Close the service window through which a painting robot's main motor is changed. The window is 192 x 140 mm, in a milled face that leans 18 degrees from the turret's axis. With the window's centre as datum and x along its long side, the face has ten M5 threads, 9 mm deep, at (±103, 0), (±103, ±54) and (±38, ±77). A gasket, 0.8 mm thick when squeezed, lies between. The motor comes within about 6 mm of the face from inside.

The room behind is kept at about 10 mbar over the booth against solvent vapour. The outside collects overspray, is wiped with thinners and must be IP65. The cover comes off only for service. We build 300 robots a year, with one window each.

The job is to press evenly on a gasket, since 10 mbar over the window is only 27 N. A shallow shell, sand-cast in A356, is stiff for its weight and needs only a pattern at 300 a year.

The rim is 220 x 168 mm, about 14 mm wider than the window on every side, and is milled flat. The shell rises 15 mm with a 4.5 mm wall. Its hollow adds 10.5 mm of room over the motor. Sides with 6 degrees of draft leave the sand easily, and the rounded top edge is easy to wipe.

The ten screws are at most 76 mm apart. Each sits in a scallop on a solid seat 8 mm thick, so its 5 mm head stays below the top, and the scallop runs out through the side so that paint and thinner drain away. Rim and holes are machined in one set-up, and the cover is then painted.

The part in CadQuery (millimetres):

```python
"""Turret cover."""

import math
import cadquery as cq

STOCK, DRAFT = 3, 1.5  # machining allowance, mould draft
COVER_WALL = 4.5
SCREW_CLEAR, SCREW_HEAD = 5.5, 8.5  # M5

HATCH = (220, 168)
HATCH_RADIUS = 22
HATCH_SCREWS = [
    *[(i * (HATCH[0] - 14) / 2, j * 54) for i in (1, -1) for j in (1, 0, -1)],
    *[(i * 38, j * (HATCH[1] - 14) / 2) for i in (1, -1) for j in (1, -1)],
]
SEAT, RUN_OUT = 8, 14
TURRET_COVER_H = 15
COVER_DRAFT, COVER_EDGE = 6, 9


def dome(width, height, radius, top, edge):
    """A drafted rounded rectangle that stands on the rough rim, its top edges rounded."""
    outline = cq.Sketch().rect(width, height).vertices().fillet(radius)
    return (
        cq.Workplane("XY", origin=(0, 0, -STOCK))
        .placeSketch(outline)
        .extrude(top + STOCK, taper=COVER_DRAFT)
        .faces(">Z")
        .edges()
        .fillet(edge)
    )


def cut_scallops(body, radius, floor, top):
    """Takes a drafted slot, which runs outwards, out of a body at each screw."""
    notch = (
        cq.Workplane("XY", origin=(0, 0, floor))
        .center(RUN_OUT / 2, 0)
        .slot2D(RUN_OUT + 2 * radius, 2 * radius)
        .extrude(top - floor, taper=-DRAFT)
    )
    for x, y in HATCH_SCREWS:
        angle = math.degrees(math.atan2(y, x))
        body = body.cut(notch.rotate((0, 0, 0), (0, 0, 1), angle).translate((x, y, 0)))
    return body


# A cover's outside, with a scallop at each screw, and its room, which leaves a boss there.
scallop_radius = SCREW_HEAD / 2 + 1
scallop_top = TURRET_COVER_H + 1

shell = dome(*HATCH, HATCH_RADIUS, TURRET_COVER_H, COVER_EDGE)
shell = cut_scallops(shell, scallop_radius, SEAT, scallop_top)

room = dome(
    HATCH[0] - 2 * COVER_WALL,
    HATCH[1] - 2 * COVER_WALL,
    HATCH_RADIUS - COVER_WALL,
    TURRET_COVER_H - COVER_WALL,
    max(COVER_EDGE - COVER_WALL, 2),
)
room = cut_scallops(room, scallop_radius + 3, -STOCK, scallop_top)

# rim face
rim_face = cq.Workplane("XY").rect(HATCH[0] + 20, HATCH[1] + 20).extrude(-2 * STOCK)

# screw holes
screw_holes = cq.Workplane("XY").pushPoints(HATCH_SCREWS).circle(SCREW_CLEAR / 2).extrude(SEAT)

result = shell.cut(room).cut(rim_face).cut(screw_holes)
```
